Our companion robot is a standing figure, and each of its two legs needs a shoe. The shoe hides the joint between leg and deck. It carries no weight, but it will be kicked and wiped.

The datum is the leg's axis on the flat top of the deck. Ten millimetres up, the leg is a full oval that reaches 36.9 mm behind the axis, 35 mm ahead and 28.3 mm to each side. It passes down to the deck. The deck is 3 mm thick, with two 3.2 mm holes 50 and 90 mm ahead of the axis, open from below. A ridge rises 40 mm to one side and a wheel arch 44 mm to the other. The deck is free from 110 mm behind to 150 mm ahead.

One piece should serve both legs. No fastener may show. 2,000 a year.

This is a cover, so it is a 2.5 mm ABS shell, open below, that leaves the mould in a straight pull. It measures 150 × 70 × 10 mm and is symmetrical about its length. One mould therefore makes both feet, and 35 mm to each side clears ridge and arch.

The opening for the leg is 73.6 × 58 mm. It leaves 0.7 to 1 mm all round, enough to lower the leg in without a visible gap.

Two bosses stand over the deck's holes, both ahead of the leg. They are cored 2.3 mm for tapping screws driven from under the deck, so nothing shows on top. They run from the roof down to the deck, so the screws clamp solid plastic and don't bend the roof.

The sides lean 3° and the upper edge is rounded 3.5 mm, which releases the part and is kind to a bare toe.

The model, in CadQuery:

```python
"""Foot. Its origin lies on the deck, on the leg's axis; x points ahead."""

import math
import cadquery as cq

WALL = 2.5
RIB_DRAFT = 0.5
FOOT_X, FOOT_HALF, FOOT_H = (-46, 104), 35, 10
LEG_ROWS = [(60, -35, 32, 27, 3), (100, -39, 39, 30, 3), (170, -44, 58, 36, 3), (225, -38, 66, 36, 3), (265, -36, 71, 37, 3), (330, -35, 80, 39, 3), (400, -39, 87, 39, 3), (490, -45, 88, 38, 3)]  # the leg's z over the floor (the deck's top lies at 68), back, front, half width, fullness
PILOT, BOSS_D = 2.3, 6
FOOT_SCREWS_X = (50, 90)


def tan(angle):
    return math.tan(math.radians(angle))


def polar(radius, angle):
    return radius * math.cos(math.radians(angle)), radius * math.sin(math.radians(angle))


def oval_points(start, end, a, b, n, count):
    """Points at even steps along a superellipse with the half axes a and b; n is 2 for an ellipse, 6 for nearly square."""
    power = lambda v: math.copysign(abs(v) ** (2 / n), v) if abs(v) > 1e-9 else 0
    fine = [cq.Vector(a * power(u), b * power(v)) for u, v in (polar(1, start + (end - start) * k / 720) for k in range(721))]
    run = [0]
    for p, q in zip(fine, fine[1:]):
        run.append(run[-1] + (q - p).Length)
    points, i = [], 0
    for k in range(count + 1):
        s = run[-1] * k / count
        while i < 719 and run[i + 1] <= s:
            i += 1
        points.append(fine[i] + (fine[i + 1] - fine[i]) * ((s - run[i]) / (run[i + 1] - run[i])))
    return points


def foot_body(inset):
    profile = (
        cq.Sketch()
        .rect(FOOT_X[1] - FOOT_X[0] - 2 * inset, 2 * (FOOT_HALF - inset))
        .vertices()
        .fillet(8 - inset)
    )
    return (
        cq.Workplane("XY", origin=(sum(FOOT_X) / 2, 0, -inset / 2))
        .placeSketch(profile)
        .extrude(FOOT_H - inset / 2, taper=3)
        .faces(">Z")
        .edges()
        .fillet(3.5 - inset)
    )


screws = [(x, 0) for x in FOOT_SCREWS_X]

# Bosses, cut off in the middle of the wall
boss_h = FOOT_H - WALL / 2
boss = cq.Solid.makeCone(BOSS_D / 2, BOSS_D / 2 + boss_h * tan(RIB_DRAFT), boss_h)
bosses = cq.Workplane("XY").pushPoints(screws).eachpoint(lambda loc: boss.moved(loc), True)
pilots = (
    cq.Workplane("XY")
    .pushPoints(screws)
    .circle(PILOT / 2)
    .extrude(FOOT_H - WALL + 0.3, taper=RIB_DRAFT)
)

# The leg's opening in the deck
_, back, front, half, fullness = LEG_ROWS[0]
u0, u1 = back - 2.6, front + 4
opening = (
    cq.Workplane("XY", origin=((u0 + u1) / 2, 0, FOOT_H))
    .spline(
        oval_points(180, 540, (u1 - u0) / 2, half + 2, fullness, 32)[:-1],
        periodic=True,
        parameters=list(range(33)),
        makeWire=True,
    )
    .extrude(-WALL - 1)
)

result = foot_body(0).cut(foot_body(WALL)).union(bosses).cut(pilots).cut(opening)
```
